The outer side of a floor-standing lift needs a removable cover. The stand's frame is 520 mm wide there and open between its 50 mm legs; the cover fits between a foot plate at 118 mm above the floor and the underside of a top plate at 555 mm. That top plate stands 20 mm out from the frame, and the cover should finish flush with it. Two threaded tabs, 40 mm high, 25 mm wide and 4 mm thick, are joined to the cover's inside, flat against the legs at mid height, with their middles 246 mm to either side. Two bought hand pulls snap into it at 430 mm above the floor, 110 mm either side of the middle. Each needs a cut-out 110 × 40 mm in 1.5 mm sheet, and is 17 mm deep behind the face. Expect knocks and hands, no other load; 80 a year.

This is a shallow tray of 1.5 mm DC01, the thickness that the pulls snap into. It is cut by laser, bent and powder coated, with no tool to pay for.

The face is 520 mm wide and 435 mm high, which leaves 1 mm to the plates above and below. All four edges are bent back by 20 mm. That brings the face flush with the top plate, stiffens the sheet against knocks, and hides the gap to the frame. It also gives the 17 mm deep pulls room in front of the frame's plane.

The side flanges end at the legs, so the tabs can be welded to their inner faces and still lie flat on the frame. The corners have reliefs, so that each flange bends freely. The two cut-outs, 110 × 40 mm, are made in the same laser program as the outline.

The part in build123d (millimetres):

```python
"""Stand panel. The origin is the middle of its outer face, 336.5 above the floor; x points up, y across and z outward."""

import math
from build123d import *

SHEET, LIP = 1.5, 24  # covers' thickness; their return lips
TUBE = 50
FRAME_FOOT = 118
STAND = 520
STAND_TOP = 555
STAND_PANEL = 20
PULL, PULL_Y, PULL_Z = (120, 50), 110, 430
CUT = Mode.SUBTRACT


def both(size, about=0):
    return about - size, about + size


def block(xs, ys, zs, mode=Mode.ADD):
    with Locations(tuple(sum(span) / 2 for span in (xs, ys, zs))):
        Box(*(abs(b - a) for a, b in (xs, ys, zs)), mode=mode)


def rect(us, vs, r=0):
    return [(us[0], vs[0], r), (us[1], vs[0], r), (us[1], vs[1], r), (us[0], vs[1], r)]


def prism(plane, corners, span, mode=Mode.ADD):
    """An outline of (u, v) or (u, v, radius), extruded over span; on Plane.XZ the span is in y."""
    start, end = sorted(-v for v in span) if plane == Plane.XZ else sorted(span)
    with BuildSketch(plane.offset(start)) as sketch:
        Polygon(*[c[:2] for c in corners], align=None)
        for r in sorted({c[2] for c in corners if c[2:] and c[2]}):
            fillet([v for v in sketch.vertices() if any(c[2:] == (r,) and math.dist((v.X, v.Y), c[:2]) < 0.001 for c in corners)], r)
    extrude(sketch.sketch, amount=end - start, dir=plane.z_dir, mode=mode)


def swerve(a, b, c):
    """How far a path turns to the left at b, in radians."""
    u, v = (b[0] - a[0], b[1] - a[1]), (c[0] - b[0], c[1] - b[1])
    return math.atan2(u[0] * v[1] - u[1] * v[0], u[0] * v[0] + u[1] * v[1])


def inset(path, by, closed=True):
    """The path moved to its left."""
    lefts = [Vector(a[1] - b[1], b[0] - a[0]).normalized() for a, b in zip(path, path[1:] + path[:closed])]
    pairs = zip(lefts[-1:] + lefts, lefts) if closed else zip(lefts[:1] + lefts, lefts + lefts[-1:])
    return [tuple(Vector(*p[:2]) + (m + n) * (by / (1 + m.dot(n))))[:2] for p, (m, n) in zip(path, pairs)]


def fold(plane, path, span, t=SHEET, r=None):
    """Sheet bent along path, its metal to the left of it (t < 0: to the right); the inside radius is one thickness, or r."""
    r = r or abs(t)
    near, far = list(path), inset(path, t, closed=False)
    for k in range(1, len(path) - 1):
        outside = swerve(*path[k - 1:k + 2]) * t > 0
        near[k], far[k] = (*near[k], r + abs(t) * outside), (*far[k], r + abs(t) * (not outside))
    prism(plane, near + far[::-1], span)


def flanges(plane, outline, depths, lips=(), t=SHEET):
    """A flange behind the plane on each edge of a face that lies left of its outline; the edges numbered in lips get a return."""
    for k, depth in enumerate(depths):
        before, a, b, after = (outline[(k + i) % len(outline)][:2] for i in (-1, 0, 1, 2))
        start, end = (min(max(2 * t * math.tan(swerve(*corner) / 2) + t / 2, 0.2), 2 * t) for corner in ((before, a, b), (a, b, after)))
        a, b = plane.from_local_coords(a), plane.from_local_coords(b)
        across = Plane(a, plane.z_dir.cross(b - a), b - a)
        fold(across, [(2 * t + 0.5, 0), (0, 0), (0, -depth + 2 * t * (k in lips))], (start, (b - a).length - end), t)
        if k in lips:
            fold(across, [(0, -depth / 2), (0, -depth), (LIP, -depth)], (LIP + t, (b - a).length - LIP - t), t)


def pan(plane, outline, depths, lips=(), t=SHEET):
    """A sheet whose outer face lies on the plane, flanged all round, with reliefs at the corners; the outline runs anticlockwise."""
    prism(plane, inset(outline, 2 * t), (-t, 0))
    flanges(plane, outline, depths, lips, t)


STAND_ZS = (FRAME_FOOT + TUBE / 2, STAND_TOP - TUBE / 2)

with BuildPart() as part:
    pan(Plane.XY, rect(both((STAND_TOP - FRAME_FOOT) / 2 - 1), both(STAND / 2)), [STAND_PANEL] * 4)
    for y in both(PULL_Y):
        block(both(PULL[1] / 2 - 5, PULL_Z - sum(STAND_ZS) / 2), both(PULL[0] / 2 - 5, y), (-SHEET, 0), CUT)

result = part.part
```
